Nitrogen at 8 bar, with peaks of 25, is shut into a damper's reservoir by this part, through which a workshop must also recharge it with a hollow needle. With the reservoir's open mouth as datum, a 46 mm bore narrows to 45 mm between 11.2 and 12.2 mm deep, and a snap ring (47.2 x 42.6 x 1.5 mm) sits from 2 to 3.5 mm deep and must be squeezed in past the part; a 43 x 2 mm O-ring seals the part in the 46 mm bore; the charging point uses a rubber pellet 10 mm across and 4 mm long, closed by an M5 x 6 screw with a head 8.5 mm across and 5 mm tall, on a 9 x 1 mm washer. Outside the mouth 25 mm is free, stones and salt strike there, gas volume inside is welcome, and 1,500 a year are required.

At 25 bar the gas pushes with 2.5 MPa × 1,662 mm² = 4.2 kN, all of it into the snap ring. A shoulder 45.9 mm across bears on the ring with about 18 MPa, which suits turned 6061-T6. Below it the cap steps down to 41 mm, so the ring can be squeezed to 46 mm and still pass.

The O-ring's groove, 3 mm wide, lies 2.5 mm inside the shoulder. The inner rim rests on the bore's taper, which stops the cap while the ring goes in.

The inside is hollowed to 40 and then 33.5 mm, adding 13 cm³ for gas. In the middle the pellet is squeezed into a 9.5 mm chamber behind an 8 mm lip. A needle goes through the M5 hole and the pellet, which closes again behind it. The screw's head and washer are sunk 6 mm, flush with the tip of the cone, away from stones.

CAD program (OpenSCAD, mm):

```openscad
/*
End cap. The tip of its cone is at z = 0, and z points into the reservoir, whose mouth is at z = 18.

END_TOP and the names that end in _AT are heights counted from 5.5 mm above the tip.
*/

$fn = 96;

EDGE = 0.3; // turned edges are broken by this
SLIP = 0.1;
GLAND = 3;
GLAND_W = 3;
END_AT = -5.5;
END_TIP_D = 17;
END_D = 37.5;
END_CONE = 11.5;
END_FACE_AT = 13;
SNAP_AT = 14.5;
SNAP_T = 1.5;
END_SEAT = 46;
END_TOP = 24.5;
END_ROOM = 33.5;
END_FLOOR_AT = 12;
END_STEP_D = 41; // the snap ring, squeezed into the bore, passes over the step
END_MOUTH = 40;
GAS_M = 5;
GAS_SINK_D = 9.2;
GAS_SINK = 6;
PELLET_L = 4;
PELLET_ROOM = 9.5;
PELLET_LIP = 8;
PELLET_AT = 7;

END_RING_Z = SNAP_AT + SNAP_T + 2.5 - END_AT;

face = END_FACE_AT - END_AT;
shoulder = SNAP_AT + SNAP_T - END_AT;
top = END_TOP - END_AT;
floor = END_FLOOR_AT - END_AT;
pellet = PELLET_AT - END_AT;

// half section, as [diameter, height]
section = [
    // outside, going up
    [GAS_SINK_D + 2 * EDGE, 0],
    [END_TIP_D, 0],
    [END_D, END_CONE],
    [END_D, face],
    [END_STEP_D - 2 * EDGE, face],
    [END_STEP_D, face + EDGE],
    [END_STEP_D, shoulder],
    [END_SEAT - SLIP, shoulder],
    // gland
    [END_SEAT - SLIP, END_RING_Z],
    [END_SEAT - GLAND, END_RING_Z],
    [END_SEAT - GLAND, END_RING_Z + GLAND_W],
    [END_SEAT - SLIP, END_RING_Z + GLAND_W],
    [END_SEAT - SLIP, top - 0.7],
    [END_SEAT - SLIP - 0.7, top],
    // inside, going down
    [END_MOUTH + 2 * EDGE, top],
    [END_MOUTH, top - EDGE],
    [END_MOUTH, END_RING_Z],
    [END_ROOM + 2 * EDGE, END_RING_Z],
    [END_ROOM, END_RING_Z - EDGE],
    [END_ROOM, floor],
    [PELLET_LIP + 2 * EDGE, floor],
    [PELLET_LIP, floor - EDGE],
    // pellet groove
    [PELLET_LIP, pellet + PELLET_L],
    [PELLET_ROOM, pellet + PELLET_L],
    [PELLET_ROOM, pellet],
    // gas port
    [GAS_M, pellet],
    [GAS_M, GAS_SINK],
    [GAS_SINK_D, GAS_SINK],
    [GAS_SINK_D, EDGE],
];

module cap() {
    rotate_extrude()
        polygon([for (p = section) [p[0] / 2, p[1]]]);
}

cap();
```
